The robot's battery hangs low between two chassis rails, and this tray carries it. Origin for x and y is the pack's centre; z counts from the ground.

The rails' inner faces are at y = ±120. Each has M4 threads at x = -35, 0 and 35, all at z = 68. The plastic belly pan's inside is at z = 49, and nothing may rub on it.

The pack weighs 5 kg and measures 116 along x, 200 along y and 145 high. It stands on two rubber strips 2 mm thick, centred at y = ±88, with its underside at z = 55. It drops in from above, and must not slide fore and aft. Another piece holds it down, and a plastic guide on each side, screwed through the tray into the rail's middle thread, keeps it from sliding sideways. Over kerbs, allow five times its weight. Some damp gets in. 60 a year.

Five times the weight is 245 N, entering through the strips only 32 mm from the rails. That is light work for sheet, so I laser-cut and bend 2 mm 5052, which resists damp and folds well to a 2 mm inside radius.

The floor's underside is at z = 51, 2 mm clear of the belly pan. Side flanges 28 mm high lie flat against the rails, with three 4.5 mm holes each.

End flanges 16 mm high do two jobs. They stand 117 mm apart inside, which leaves the 116 mm pack 0.5 mm at each end. They also turn the floor into a channel. Flat, it would see 122 x 32 = 3.9 N m on the 63 mm left beside each 50 mm floor hole, about 93 MPa; the flanges bring that well down.

The end flanges stop 14 mm short of the floor's sides, so the bends don't collide in the corners.

The model, in FreeCAD:

```python
"""Battery tray. Here z = 0 is the floor's underside, which sits 51 mm above the ground."""

import math
import FreeCAD as App
import Part
from FreeCAD import Vector

CLEAR = {3: 3.4, 4: 4.5, 5: 5.5, 6: 6.6}
RAIL_Y = 120
BATTERY_X = 246
BATTERY_L = 116
TRAY_Z = 51
TRAY_SCREW_Z = 68
TRAY_SCREW = 35
SHEET = 2
BEND_R = 2


def fold(start, end, tip, holes=()):
    """A square flange on the edge start-end of a web that lies to its left. tip: the height of its free edge; holes: (along, height, d)."""
    start = Vector(start[0], start[1], 0)
    along = Vector(end[0], end[1], 0) - start
    direction = Vector(along).normalize()
    up = Vector(0, 0, 1)
    out = direction.cross(up)
    centre = SHEET + BEND_R
    outer = BEND_R + SHEET
    c = math.sqrt(0.5)

    def at_section(u, v):
        return start + out * u + up * v

    section = Part.Wire([
        Part.Arc(at_section(0, 0), at_section(outer * c, centre - outer * c), at_section(outer, centre)).toShape(),
        Part.LineSegment(at_section(outer, centre), at_section(outer, tip)).toShape(),
        Part.LineSegment(at_section(outer, tip), at_section(BEND_R, tip)).toShape(),
        Part.LineSegment(at_section(BEND_R, tip), at_section(BEND_R, centre)).toShape(),
        Part.Arc(at_section(BEND_R, centre), at_section(BEND_R * c, centre - BEND_R * c), at_section(0, SHEET)).toShape(),
        Part.LineSegment(at_section(0, SHEET), at_section(0, 0)).toShape(),
    ])
    flange = Part.Face(section).extrude(along)
    for at, height, d in holes:
        flange = flange.cut(Part.makeCylinder(d / 2, 10, start + direction * at + up * height, out))
    return flange


def folded(web, flanges):
    return web.multiFuse([fold(*flange) for flange in flanges]).removeSplitter()


def about(x, y, places):
    return [(x + u, y + v) for u, v in places]


TRAY_SCREWS = [(BATTERY_X + s * TRAY_SCREW, TRAY_SCREW_Z) for s in (-1, 1)]
GUIDE_SCREWS = [(BATTERY_X, TRAY_SCREW_Z)]


def side_folds(x0, x1, half, tip, holes, d):
    """Flanges on both edges y = -half and y = half; holes: (x, height)."""
    return [((x0, -half), (x1, -half), tip, [(x - x0, h, d) for x, h in holes]), ((x1, half), (x0, half), tip, [(x1 - x, h, d) for x, h in holes])]


def end_folds(x0, x1, half, tip):
    return [((x1, -half), (x1, half), tip), ((x0, half), (x0, -half), tip)]


def battery_tray():
    half, reach = RAIL_Y - SHEET - BEND_R, BATTERY_L / 2 - 1.5
    web = Part.makeBox(2 * reach, 2 * half, SHEET, Vector(-reach, -half, 0))
    for y in (-55, 55):
        web = web.cut(Part.makeCylinder(50 / 2, SHEET + 2, Vector(0, y, -1)))
    return web, end_folds(-reach, reach, half - 14, 16) + side_folds(-reach, reach, half, 28, about(-BATTERY_X, -TRAY_Z, TRAY_SCREWS + GUIDE_SCREWS), CLEAR[4])


result = folded(*battery_tray())
Part.show(result)
```
